Behind a toy robot's face we need something to hold two 3 mm LEDs (flange 3.8 x 1, 5.2 tall overall), one per eye. Each must light only its own eye, evenly. The part also keeps the eye lens pressed forward.

Sizes in mm from the ball's centre, y negative toward the face, places as (x, z). The lens's back is a sphere of radius 46.8; each eye, a field of lit dots, spans x = 4.7 to 26.9 and z = 9.3 to 18.7, left and right, and the lens reaches at least 1.8 mm beyond it. The mask beside it has a back of radius 47.9, with two pegs, 1.8 across and 2.5 long, at (±20, -5). Two shell bosses, 4.6 across with 1.9 pilot holes, end at y = -34.5 at (0, 28) and (0, -12.5). The gearbox starts at y = -29.5 below z = 3.

Eight 0.9 mm lamp leads come down the middle and must be kept in line there. Indoor use, with falls from a table. 200,000 a year.

The part must reflect light, keep the eyes apart and locate everything from two bosses. White ABS reflects well, and one moulding does it all if every feature runs along y.

A 1.5 mm plate lies on the bosses at y = -34.5, with two 2.5 mm screw holes. From it rise two separate cups with walls of 1.3 mm at the foot. Their rims are cut to radius 46.8, so they bear on the lens all round and little light crosses over.

Each LED enters from behind through a 3.1 mm hole until its flange meets the plate. A 1 mm pad makes that hole 2.5 mm long, so the LED stands straight, and a drop of glue keeps it from backing out. Its tip ends about 4 mm short of the lens straight ahead, which gives the light room to spread there. But the lens curves back: the eye's outermost dot lies only 0.5 mm ahead of the tip and 12 mm to the side. It gets only light that the cup and lens scatter, and may look dim. Even lighting is thus unproven; try a white model with the real LED and lens before the mould is cut.

Two 4 mm posts with 1.9 mm holes take the mask's pegs. On the back, two blades 5 mm high leave a 1.9 mm slot, which takes the leads two abreast and four deep.

The part in CadQuery (millimetres):

```python
"""Lamp holder."""

import math
import cadquery as cq

RIB_DRAFT = 0.6
BALL_R = 52.5
WALL = 2
FIT = 0.1  # play on the diameter, for the mask's pegs and the LEDs
FLANGE_T = 1.2
MASK_T = 1.4
MASK_R = BALL_R - WALL - FLANGE_T
EYE_LENS_T = 1.1
EYE_LENS_R = MASK_R - MASK_T
HOLDER_Y, HOLDER_T = -34.5, 1.5
HOLDER = [(4, 32), (6.5, 23.5), (20.5, 22), (30, 12), (30, 6), (23.5, -9), (6.5, -10), (4, -16.5)]
HOLDER_SCREWS = [(0, 28), (0, -12.5)]
EYE_CUP, CUP_T = [(2.8, 7.4), (28.7, 7.4), (28.7, 12), (19.2, 20.6), (12.3, 20.6), (2.8, 12)], 1.2
EYE_LAMP = (15.8, 16)  # behind the top of the eye
LEAD_CLIP_Z, LEAD_CLIP_SLOT, LEAD_CLIP_T, LEAD_CLIP_L, LEAD_CLIP_H = 18, 1.9, 1.2, 4, 5  # two blades keep the eight lamp leads in line
MASK_POST, MASK_POST_D, MASK_PIN_D = (20, -5), 4, 1.8
LAMP_D, LAMP_SOCKET_D = 3, 5.2  # LED 3 mm
CLEAR_D = 2.5


def at_y(y):
    """A workplane for (x, z); extrusions run forward, toward -y."""
    return cq.Workplane("XZ", origin=(0, y, 0))


def both(points):
    """The points and their mirror images."""
    return [*points, *[(-x, z) for x, z in reversed(points)]]


def rod_y(at, start, end, diameter, draft):
    """A round boss or hole of that diameter at its start, which widens by the draft."""
    length = abs(end - start)
    end_radius = diameter / 2 + length * math.tan(math.radians(draft))
    way = cq.Vector(0, 1 if end > start else -1, 0)
    return cq.Workplane(obj=cq.Solid.makeCone(diameter / 2, end_radius, length, cq.Vector(at[0], start, at[1]), way))


def ball(radius):
    return cq.Workplane("XY").sphere(radius)


# a white cup throws each lamp's light onto its own eye, and holds the lens against the mask
cup_r = 0.5 + CUP_T
cup_core = at_y(HOLDER_Y).polyline(EYE_CUP).close().offset2D(-cup_r).offset2D(cup_r - CUP_T - 0.1).extrude(15, taper=-RIB_DRAFT)
cup = (
    at_y(HOLDER_Y)
    .polyline(EYE_CUP)
    .close()
    .offset2D(-cup_r)
    .offset2D(cup_r)
    .extrude(15, taper=RIB_DRAFT)
    .cut(cup_core)
    .intersect(ball(EYE_LENS_R - EYE_LENS_T))
)
holder = cup.mirror("YZ", union=True)

for at in both([MASK_POST]):
    post = rod_y(at, HOLDER_Y - 15, HOLDER_Y, MASK_POST_D, RIB_DRAFT).intersect(ball(MASK_R - MASK_T))
    pin_hole = rod_y(at, HOLDER_Y - 0.5, HOLDER_Y - 15, MASK_PIN_D + FIT, RIB_DRAFT)
    holder = holder.union(post.cut(pin_hole))

plate_points = both(HOLDER)
plate = cq.Sketch().polygon([*plate_points, plate_points[0]]).vertices().fillet(2)
holder = holder.union(at_y(HOLDER_Y).placeSketch(plate).extrude(-HOLDER_T))

blade = cq.Sketch().rect(LEAD_CLIP_L, LEAD_CLIP_T).vertices().fillet(0.4)
lead_clip = (
    cq.Workplane("ZX", origin=((LEAD_CLIP_SLOT + LEAD_CLIP_T) / 2, HOLDER_Y + HOLDER_T, LEAD_CLIP_Z))
    .placeSketch(blade)
    .extrude(LEAD_CLIP_H, taper=RIB_DRAFT)
)
holder = holder.union(lead_clip).union(lead_clip.mirror("YZ"))

holder = holder.union(at_y(HOLDER_Y).pushPoints(both([EYE_LAMP])).circle(LAMP_SOCKET_D / 2).extrude(1))
holder = holder.cut(at_y(HOLDER_Y + HOLDER_T).pushPoints(both([EYE_LAMP])).circle((LAMP_D + FIT) / 2).extrude(5))
holder = holder.cut(at_y(HOLDER_Y + HOLDER_T).pushPoints(HOLDER_SCREWS).circle(CLEAR_D / 2).extrude(5))

result = holder
```
